This part carries a 400 W servo motor in a robot's elbow and lets a fitter tension its belt.

Datum: motor axis; x points away from the driven pulley, whose axis is at x = -76.9.
- Motor: flange 60 mm square and 7 mm thick, spigot 50 mm across and 3 mm long, four clearance holes for M5 on a 70 mm circle at 45°.
- Housing: the motor passes a window 64 mm wide and 61.4 mm high. A gasket round it reaches x = ±36 and z = ±34.7 and must stay covered.
- Three M4 threads in the housing at (-9, 39), (9, 39) and (0, -39).
- Travel along x: ±1.5 mm.
- Belt pull up to 250 N.
- The room's far corners are rounded at 10 mm about (30, ±33).
- 300 a year.

The plate has to slide, seal and hold at once. Three slots, 4.5 mm wide and 7.5 mm long, give the ±1.5 mm of travel along the line between the shafts. The plate is 76 mm wide, so at either end of the slots it still reaches 36.5 mm and covers the gasket.

Friction holds the tension: three M4 screws at 3 kN each and a coefficient of 0.15 give 1.35 kN, against a pull of 250 N.

The motor's screws come from its own side, so the plate is tapped M5. It is 5 mm thick, one screw diameter, which is enough thread in S235. The 50.4 mm hole takes the spigot. Above and below, the outline narrows obliquely toward the slots, which keeps it out of the room's rounded corners.

It is laser cut, drilled and tapped, then zinc plated.

CAD program (CadQuery, mm):

```python
"""J4 motor plate. It covers the window's gasket at both ends of its slots."""

import cadquery as cq

# 400 W, J4
SPIGOT = 50
PCD = 70
SCREW = 5
J4_PLATE = (76, 72, 39)


def plate_holes():
    """Three slotted M4 screws hold a motor plate."""
    off = J4_PLATE[2]
    return [(-9, off), (9, off), (0, -off)]


def motor_plate(wide, tall):
    """Slides in three slots to tension the belt."""
    u, v, high = wide / 2, tall / 2, plate_holes()[0][1] + 6
    corners = [(u, -v), (u, v), (16, high), (-16, high), (-u, v), (-u, -v), (-16, -high), (16, -high)]
    return (
        cq.Workplane("XY")
        .polyline(corners)
        .close()
        .extrude(SCREW)
        .edges("|Z")
        .fillet(3)
        .faces(">Z")
        .workplane(origin=(0, 0, 0))
        .hole(SPIGOT + 0.4)
        .pushPoints(plate_holes())
        .slot2D(7.5, 4.5)
        .cutThruAll()
        .faces(">Z")
        .workplane(origin=(0, 0, 0))
        .polarArray(PCD / 2, 45, 360, 4)
        .hole(SCREW)
    )


result = motor_plate(*J4_PLATE[:2])
```
